This piece of a track trolley's cross beam, 337 mm long, joins a beam joint at x = 0 to the side frame's end plate, carries a 9 kg inertial unit that must not tilt, and takes 93 N m of twist from a push rod; it stays within the joint's 222 × 88 outline, outdoors, 40 a year. From the middle of its left end, with y across and z up, it needs: on top, M6 seat screws at x = 165 and 327, y = ±78, 6 mm dowels at x = 165, y = ±48, and the rod foot's screws, M5 at x = 25, y = ±40, and M4 at x = 10, y = ±60; in both sides, M5 brace screws at x = 99, z = ±12, and a keyed 12 mm socket at x = 45, z = 14, its flats along x on the near side and upright on the far. A wiring opening, 120 across the beam and 44 along it, lies underneath at x = 62, with six M3 cover screws at x = 34 and 90, y = 0 and ±66. The near side takes a sensor with two M3 screws at x = 275 and 307, z = −26, a 10 mm hole midway between them for its lead and plug, and an M3 hole at x = 185, z = 18, for the leak test of the sealed section, shut by a screw. Spigots and bulkheads inside are held by M4 countersunk screws: above and below at x = 10 and 327, y = 0 and ±60, and at x = 99 and 165, y = ±60; in both sides at x = 327, z = ±12.

Twist decides the section. A closed 190 × 80 × 3 box has a torsion constant of about 4.7 × 10⁶ mm⁴; an open channel of the same outline has about 3,150, some 1,500 times less. At 93 N m the box sees only 93,000 / (2 × 14,400 × 3) = 1.1 MPa away from its openings, so stiffness is the point, not strength.

The 190 mm width leaves 17 mm outside the seat screws at y = ±78, and 80 mm of height stays inside the joint's outline.

It is extruded 6063-T6 box, sawn to 337 mm, milled from all four sides and powder coated, with the seats on its walls masked, so that the inertial unit's plate stands on metal. A 3 mm wall is too thin for M6 threads, so the seat screws pass through 6.6 mm holes into the bulkhead and end plate behind. The dowel holes are opened to 6.5 mm, so that the bulkhead locates the unit and not the wall. The socket holes have flats, which aim the key. Countersinks keep the M4 heads flush under whatever sits on the beam; only the rod foot's two M4 heads lie in the foot itself.

CAD program (CadQuery, mm):

```python
"""Stub tube."""

import cadquery as cq

RAIL_H = 176
CLEAR = {3: 3.4, 4: 4.5, 5: 5.5, 6: 6.6, 8: 9}
SINK = 2.24  # head of an ISO 10642 screw, in diameters
DOWEL_PASS = 6.5
BEAM_W, BEAM_H, BEAM_R = 190, 80, 2
BEAM_T = 3  # wall
BEAM_Z = RAIL_H + 108
BEAM_BOTTOM = BEAM_Z - BEAM_H / 2
JOINT_X = (-170, 290)
STUB_END_X = 642
FLANGE_T = 15
SPIGOT_AT = 10
SPIGOT_Y = (-60, 0, 60)
POCKET_R = 9
STUB_TUBE = (JOINT_X[1] + FLANGE_T, STUB_END_X)
BULKHEAD_Y = (-60, 60)
SEAT_Y, SEAT_DOWEL_Y = 78, 48  # screws and dowels of what stands on the beam
SOCKET_D = 12
SOCKET_Z = 14
SOCKET_FLATS = 10.5
NEAR_SOCKET_X = (176, 350)
LINK_SOCKET_X = NEAR_SOCKET_X[1]  # of the inertial unit's lead, on the far face and out of the push rod's way
PORT = (120, 44)
PORT_SCREWS = [(x, y) for x in (-66, 0, 66) for y in (-28, 28)]
SERVICE_X = 367  # the stub's opening, in its floor
TEST_PORT = (490, 18)
ROOT_SCREW_X = 404
ROOT_SCREW_Z = 12
IMU_SEAT_X = (470, STUB_END_X - SPIGOT_AT)
DETECTOR_X = 604
DETECTOR_Z = BEAM_BOTTOM + 14
DETECTOR_SCREW_X = (-24, 8)
FOOT_SCREW_X = 330
FOOT_SCREW_Y = 40
SIDES = (-1, 1)

# The tube's outer faces, looking out, with x along the tube
TOP = cq.Workplane("XY", origin=(0, 0, BEAM_H / 2))
BOTTOM = cq.Workplane(cq.Plane((0, 0, -BEAM_H / 2), (1, 0, 0), (0, 0, -1)))
NEAR = cq.Workplane("XZ", origin=(0, -BEAM_W / 2, 0))
FAR = cq.Workplane(cq.Plane((0, BEAM_W / 2, 0), (1, 0, 0), (0, 1, 0)))


def plain_holes(body, face, points, d):
    """Holes through the wall at points of a face."""
    return body.copyWorkplane(face).pushPoints(points).hole(d, BEAM_T)


def sunk_holes(body, face, points, m):
    """Clearance holes for countersunk screws."""
    return body.copyWorkplane(face).pushPoints(points).cskHole(CLEAR[m], SINK * m, 90, BEAM_T)


# Panel cut-out of a push-pull socket, with its flats along its own x
socket = (
    cq.Sketch()
    .circle(SOCKET_D / 2 + 0.05)
    .rect(2 * SOCKET_D, SOCKET_FLATS + 0.1, mode="i")
)

# An opening in a beam's wall, with the M3 threads of its cover
port = (
    cq.Sketch()
    .rect(*PORT)
    .vertices()
    .fillet(POCKET_R)
    .reset()
    .push(PORT_SCREWS)
    .circle(1.5)
)

x0, x1 = STUB_TUBE
tube = (
    cq.Workplane("YZ")
    .rect(BEAM_W, BEAM_H)
    .extrude(x1 - x0)
    .edges("|X")
    .fillet(BEAM_R)
    .cut(cq.Workplane("YZ").rect(BEAM_W - 2 * BEAM_T, BEAM_H - 2 * BEAM_T).extrude(x1 - x0))
)

across = [(x, y) for x in (SPIGOT_AT, x1 - x0 - SPIGOT_AT) for y in SPIGOT_Y]
across += [(x - x0, y) for x in (ROOT_SCREW_X, IMU_SEAT_X[0]) for y in BULKHEAD_Y]
for face in (TOP, BOTTOM):
    tube = sunk_holes(tube, face, across, 4)

tube = plain_holes(tube, TOP, [(x - x0, s * SEAT_Y) for x in IMU_SEAT_X for s in SIDES], CLEAR[6])
tube = plain_holes(tube, TOP, [(IMU_SEAT_X[0] - x0, s * SEAT_DOWEL_Y) for s in SIDES], DOWEL_PASS)
tube = plain_holes(tube, TOP, [(FOOT_SCREW_X - x0, s * FOOT_SCREW_Y) for s in SIDES], CLEAR[5])

for face in (NEAR, FAR):
    tube = plain_holes(tube, face, [(ROOT_SCREW_X - x0, s * ROOT_SCREW_Z) for s in SIDES], CLEAR[5])
    tube = sunk_holes(tube, face, [(x1 - x0 - SPIGOT_AT, s * ROOT_SCREW_Z) for s in SIDES], 4)

tube = plain_holes(tube, NEAR, [(TEST_PORT[0] - x0, TEST_PORT[1])], 3)

near_socket = cq.Workplane("XZ", origin=(NEAR_SOCKET_X[1] - x0, -BEAM_W / 2, SOCKET_Z))
link_socket = cq.Workplane("ZX", origin=(LINK_SOCKET_X - x0, BEAM_W / 2, SOCKET_Z))
for place in (near_socket, link_socket):
    tube = tube.copyWorkplane(place).placeSketch(socket).cutBlind(-BEAM_T)

service = cq.Workplane("YX", origin=(SERVICE_X - x0, 0, -BEAM_H / 2))
tube = tube.copyWorkplane(service).placeSketch(port).cutBlind(-BEAM_T)

tube = plain_holes(tube, NEAR, [(DETECTOR_X + x - x0, DETECTOR_Z - BEAM_Z) for x in DETECTOR_SCREW_X], 3)
# passes the detector's lead with its plug
tube = plain_holes(tube, NEAR, [(DETECTOR_X + sum(DETECTOR_SCREW_X) / 2 - x0, DETECTOR_Z - BEAM_Z)], 10)

result = tube
```
